Robots that work unattended cannot stop for a puncture. This is the tyre of their driven wheel; 10,000 a year.
- Outside 200 mm, width 50 mm, each within 1 mm.
- Carries 540 N and pulls up to 180 N at the floor, wet or dry, over door sills.
- Rim: seat radius 61 mm at the front, growing to 61.55 at the back, 42 mm wide and centred on the tyre.
- Six ribs run along the seat, of 4 to 4.55 mm radius about centres on a 120 mm circle, 60 degrees apart.
- A lip of 67 mm radius and 4 mm thickness stands at each end of the seat; the front one comes off.
- It must go on from the front without glue, and come off again when worn.

With no air allowed, the rubber itself must yield. Natural rubber is springy and grips; 180 N of pull under 540 N needs a friction of 0.33. Eighteen holes of 17.2 mm on a 157.6 mm circle run right through and leave webs 10.2 mm thick. Each web has two smaller three-lobed openings.

The tyre is pressed and cured in a mould whose side plates carry the core pins. The pins meet in the middle, so each opening narrows inward by 0.5 degrees from both sides. The tread repeats 16 times, with grooves 1.5 mm deep.

The bore is 59.8 mm in radius, 1.2 mm under the seat's small end, so a 2 % stretch holds it on. Keyways match the six ribs and take the torque. Both mouths have a 30 degree lead-in for pushing it on, and a step of 66.3 mm radius on each side opens with the bore, to clear the lips by about 0.4 mm at the front and 0.9 mm at the back.

The whole tyre is drawn as moulded, before the rim stretches it. Rubber keeps its volume, so in a solid ring, opening the bore from 59.8 to a mean of 61.3 mm would push the tread from 98.8 out to about 99.7 mm. Here the holes can widen and the webs push like struts, so the tread moves further, though by less than the bore's own 1.5 mm. With a moulded tread radius of 98.8 mm, the tyre measures 199.4 to 200.6 mm on its rim. Moulded at 100 mm, it would measure between 201.8 and 203 mm there, 0.8 to 2 mm over the limit. The holes, openings and lip steps are set 1.2 mm further in for the same reason. The mould itself is cut larger, by what the rubber shrinks as it cools.

The part in CadQuery (millimetres):

```python
"""Tyre."""

import math
import cadquery as cq

TYRE_R = 98.8  # all radii are as moulded: the rim stretches the tread to about 100
TYRE_HALF = 25
CROWN_R = 48
CROWN_LAND = 0.2  # half the width of the line round the crown
SHOULDER_R = 5
SEAM_R = 89.8  # the mould's seam on each side wall
SEAM_H = 0.15
HOLES = 18
HOLE_CIRCLE_R = 78.8
HOLE_D = 17.2
HOLE_EDGE_R = 0.5
HOLE_PHASE = -3.5  # degrees from a keyway
PIN_DRAFT = 0.5  # the openings run right through, narrowest in the middle
OUTER_OPENING = [(88.1, 4.8, 1.5), (84.7, 2.3, 2.5), (81.1, 1.9, 1.85)]  # radius, half width, corner radius
INNER_OPENING = [(69.3, 3.4, 0.9), (71.7, 1.8, 2), (74.7, 1.5, 1.4)]
TREAD_PITCHES = 16
TREAD_PHASE = 10
GROOVE_DEPTH = 1.5
GROOVE_W = 1.8
GROOVE_EDGE = 0.7  # from a groove's middle to its drafted edge
WAVE_GROOVE = [(5.6, 11.3), (10.3, 18.8)]  # corners: along the tread, from the crown line
HALF_HEXAGON = [(4.9, 13.1), (8.1, 8.1)]
CURVED_DASH = [(0, 4.5), (3.6, 5.5)]
LONG_DASH = (20.4, 2.2, 3.4)  # length, width, from the crown line
ZIGZAG_AT = (95.6, 17.3)  # radius and z of its peaks
ZIGZAG_TILT = 28
ZIGZAG_PITCH = 3.3
ZIGZAG_VALLEY = 4.8
ZIGZAG_LEG = 7.5
ZIGZAG_W = 1.1
ZIGZAG_DEPTH = 0.8
LIP_GAP = 0.5
TYRE_STRETCH = 1.2  # on the radius: the bore is 2 % under its seat
TYRE_LEAD = (1.5, 2.6)  # 30 degree lead-in at both mouths of the bore and its keyways: depth, length
LIP_R = 67
LIP_T = 4
RIM_Z = TYRE_HALF - LIP_T
WALL = 3
COVER_SCREWS = 6
COVER_SCREW_R = 60
SEAT_R = 61
SEAT_RIB_R = 4  # the rim's ribs run along the seat and key the tyre
RING_R = 56


def polar(radius, angle):
    return radius * math.cos(math.radians(angle)), radius * math.sin(math.radians(angle))


def slope(angle):
    return math.tan(math.radians(angle))


def contour(corners, plane="XZ"):
    """A face through corners (x, y), or (x, y, radius) where one is rounded."""
    points = [corner[:2] for corner in corners]
    face = cq.Sketch().polygon([*points, points[0]])
    for x, y, *radius in corners:
        if radius:
            face = face.reset().vertices(cq.selectors.NearestToPointSelector((x, y, 0))).fillet(radius[0])
    return cq.Workplane(plane).placeSketch(face.reset())


def both_sides(corners):
    """Corners, and their mirror images about the x axis on the way back."""
    return [*corners, *[(x, -y, *radius) for x, y, *radius in reversed(corners)]]


def stroke(plane, points, width):
    """A line of even width with round ends and bends."""
    return cq.Workplane(plane).polyline(points).offset2D(width / 2, "arc")


def turn(body, angle):
    return body.rotate((0, 0, 0), (0, 0, 1), angle)


def tyre_section(under, bore):
    """The section from radius bore outward, at a depth under the moulded surface."""
    centre = TYRE_R - CROWN_R
    lean = math.degrees(math.asin((TYRE_HALF - SHOULDER_R - CROWN_LAND) / (CROWN_R - SHOULDER_R)))
    out, up = polar(CROWN_R - under, lean)
    mid_out, mid_up = polar(CROWN_R - under, lean / 2)
    crown, shoulder = (TYRE_R - under, CROWN_LAND), (centre + out, CROWN_LAND + up)
    crown_mid = (centre + mid_out, CROWN_LAND + mid_up)
    side = (centre + polar(CROWN_R - SHOULDER_R, lean)[0], TYRE_HALF - under)
    bend_out, bend_up = polar(SHOULDER_R - under, (90 + lean) / 2)
    shoulder_mid = (side[0] + bend_out, TYRE_HALF - SHOULDER_R + bend_up)
    return (
        cq.Workplane("XZ")
        .moveTo(bore, -side[1])
        .lineTo(side[0], -side[1])
        .threePointArc((shoulder_mid[0], -shoulder_mid[1]), (shoulder[0], -shoulder[1]))
        .threePointArc((crown_mid[0], -crown_mid[1]), (crown[0], -crown[1]))
        .lineTo(*crown)
        .threePointArc(crown_mid, shoulder)
        .threePointArc(shoulder_mid, side)
        .lineTo(bore, side[1])
        .close()
    )


def zigzag_marks():
    """The four-peaked marks on both shoulders, for one pitch."""
    rise = [ZIGZAG_LEG, 0, ZIGZAG_VALLEY, 0, ZIGZAG_VALLEY, 0, ZIGZAG_VALLEY, 0, ZIGZAG_LEG]
    out, up = polar(1, ZIGZAG_TILT)
    plane = cq.Plane((ZIGZAG_AT[0], 0, ZIGZAG_AT[1]), (0, 1, 0), (out, 0, up))
    line = stroke(plane, [((k - 4) * ZIGZAG_PITCH / 2, v) for k, v in enumerate(rise)], ZIGZAG_W)
    return line.extrude(3.5, both=True).mirror("XY", union=True)


def groove_draft(middle):
    """The section inside the crown's normal at a groove's outer edge: that wall stands square to the tread."""
    centre = TYRE_R - CROWN_R
    out, up = polar(2 * CROWN_R, math.degrees(math.asin((middle + GROOVE_EDGE - CROWN_LAND) / CROWN_R)))
    return contour([(centre, 0), (centre + out, 0), (centre + out, CROWN_LAND + up), (centre, CROWN_LAND)])


def tread_grooves():
    """One pitch of the tread: the endless groove and long dashes, and half a pitch on, the open hexagon."""
    half_pitch = 180 / TREAD_PITCHES
    reach = TYRE_R * slope(half_pitch) + 1
    (inner_u, inner_v), (outer_u, outer_v) = WAVE_GROOVE
    tread = cq.Plane((TYRE_R + 1, 0, 0), (0, 1, 0), (1, 0, 0))
    wave = stroke(
        tread,
        [(-reach, outer_v), (-outer_u, outer_v), (-inner_u, inner_v), (inner_u, inner_v), (outer_u, outer_v), (reach, outer_v)],
        GROOVE_W,
    )
    hexagon = stroke(tread, [*[(-u, v) for u, v in reversed(HALF_HEXAGON)], *HALF_HEXAGON], GROOVE_W)
    middle, (end_u, end_v) = CURVED_DASH
    curved_dash = (
        cq.Workplane(tread)
        .moveTo(-end_u, end_v)
        .threePointArc(middle, (end_u, end_v))
        .offset2D(GROOVE_W / 2, "arc")
    )
    long_dash = cq.Workplane(tread).moveTo(0, LONG_DASH[2]).slot2D(*LONG_DASH[:2])

    between = hexagon.extrude(-8).union(curved_dash.extrude(-8))
    between = (
        turn(between, -half_pitch)
        .union(turn(between, half_pitch))
        .intersect(groove_draft(HALF_HEXAGON[0][1]).revolve(360, (0, 0), (0, 1)))
    )
    return (
        wave.extrude(-11)
        .union(long_dash.extrude(-11))
        .intersect(groove_draft(outer_v).revolve(360, (0, 0), (0, 1)))
        .union(between)
        .mirror("XY", union=True)
    )


def tyre_openings():
    """One round hole and the two three-lobed openings of the web beside it."""
    mouth, waist = HOLE_D / 2, HOLE_D / 2 - TYRE_HALF * slope(PIN_DRAFT)
    flare = mouth + 2 * HOLE_EDGE_R
    side = [(0, TYRE_HALF + 1), (flare, TYRE_HALF + 1), (flare, TYRE_HALF), (mouth, TYRE_HALF, HOLE_EDGE_R)]
    outline = both_sides(side)
    hole = [*outline[:len(side)], (waist, 0), *outline[len(side):]]
    face = cq.Plane((0, 0, -TYRE_HALF), (1, 0, 0), (0, 0, 1))
    outer, inner = [
        contour(both_sides(corners), face).extrude(TYRE_HALF, taper=PIN_DRAFT)
        for corners in (OUTER_OPENING, INNER_OPENING)
    ]
    lobes = turn(outer.union(inner).mirror("XY", union=True), 180 / HOLES)
    return (
        contour(hole, cq.Plane((HOLE_CIRCLE_R, 0, 0), (1, 0, 0), (0, -1, 0)))
        .revolve(360, (0, 0), (0, 1))
        .union(lobes)
    )


def mould_seams():
    """The section of the fine beads round the crown and both side walls."""
    middle = TYRE_HALF + SEAM_H - 0.5
    return (
        cq.Workplane("XZ")
        .pushPoints([(SEAM_R, middle), (SEAM_R, -middle)])
        .rect(2 * CROWN_LAND, 1)
        .moveTo(TYRE_R + SEAM_H / 2, 0)
        .rect(SEAM_H, 2 * CROWN_LAND)
    )


def tread_pitch():
    """One pitch of the tyre, even about the x axis."""
    pitch = 360 / TREAD_PITCHES

    def sector(section):
        return turn(section.revolve(pitch, (0, 0), (0, 1)), -pitch / 2)

    return (
        sector(tyre_section(0, RING_R - WALL))
        .cut(zigzag_marks())
        .union(sector(tyre_section(ZIGZAG_DEPTH, HOLE_CIRCLE_R)))  # floor of the marks
        .cut(tread_grooves())
        .union(sector(tyre_section(GROOVE_DEPTH, HOLE_CIRCLE_R)))  # floor of the grooves
        .union(sector(mould_seams()))
    )


def flared_bore(radius):
    """A bore through the tyre, with a lead-in at each mouth."""
    depth, length = TYRE_LEAD
    section = contour(both_sides([(0, RIM_Z), (radius + depth, RIM_Z), (radius, RIM_Z - length)]))
    return section.revolve(360, (0, 0), (0, 1))


def ring_of(body, radius, start, count):
    """Copies of a body, turned about the tyre's axis."""
    shape = body.val()
    return cq.Workplane("XY").polarArray(radius, start, 360, count).eachpoint(lambda place: shape.moved(place))


block, openings = tread_pitch(), tyre_openings()
bore, keyway = flared_bore(SEAT_R - TYRE_STRETCH), flared_bore(SEAT_RIB_R)
cores = (
    cq.Workplane("XY", origin=(0, 0, RIM_Z))
    .circle(LIP_R + LIP_GAP - TYRE_STRETCH)
    .extrude(LIP_T)
    .mirror("XY", union=True)  # steps for the two lips, which open with the bore
    .union(bore)
    .union(ring_of(keyway, COVER_SCREW_R, 0, COVER_SCREWS))  # keyways for the rim's ribs
    .union(ring_of(openings, 0, HOLE_PHASE, HOLES))
)
tyre = (
    cq.Workplane("XY")
    .union(ring_of(block, 0, TREAD_PHASE, TREAD_PITCHES), clean=False)
    .cut(cores, clean=False)
)

result = tyre
```
